When the screen door of a medicine cabinet is opened to 100 degrees, a slotted stay stops it, and this part anchors the stay's M4 pivot screw to the door. It sits inside the door's bottom flange, 1.2 mm steel and 20 deep from the door's face, with the pivot 190 mm from the hinge and 11 behind the face; the stay rides 1 mm above the part and must clear a fixed bar whose top is 3.8 above the flange. A 50 N push at the door's free edge, 512 from the hinge, acts against a lever of 92 at the stay and so puts about 280 N on the screw; the door is opened for service only, indoors, and one is needed per cabinet row, 100 a year.

An M4 thread cut in the door's own flange would have 1.2/0.7 = 1.7 turns, too few for 280 N that also tries to tip the screw. A separate block gives the thread depth and spreads the load.

It is 6 mm thick, which offers up to 8 turns and lifts the stay to 7 mm above the flange, 3.2 clear of the bar. It is 60 mm long, so the weld to the thin flange can run far to both sides of the screw and resist the tipping. At 14 mm wide, centred on the pivot, it lies 4 to 18 mm behind the door's face, clear of the bend in front and inside the flange's edge.

S235 plate welds well to the door. The laser cuts the outline with 3 mm corners and the hole, which is then tapped; the block is powder coated with the door, its thread masked.

CAD program (FreeCAD, mm):

```python
"""Stay block."""

import FreeCAD as App
import Part
from FreeCAD import Vector

PAD = 6
STAY_BLOCK = (60, 14)


def centred(length, width, height, radius):
    block = Part.makeBox(length, width, height, Vector(-length / 2, -width / 2, 0))
    corners = [e for e in block.Edges if e.BoundBox.ZLength > height / 2]
    return block.makeFillet(radius, corners)


def holes(points, d, start, end):
    return [Part.makeCylinder(d / 2, end - start, Vector(x, y, start)) for x, y in points]


def tapped_pad(length, width, points, d):
    part = centred(length, width, PAD, 3)
    return part.cut(holes(points, d, 0, PAD))


result = tapped_pad(*STAY_BLOCK, [(0, 0)], 4)
Part.show(result)
```
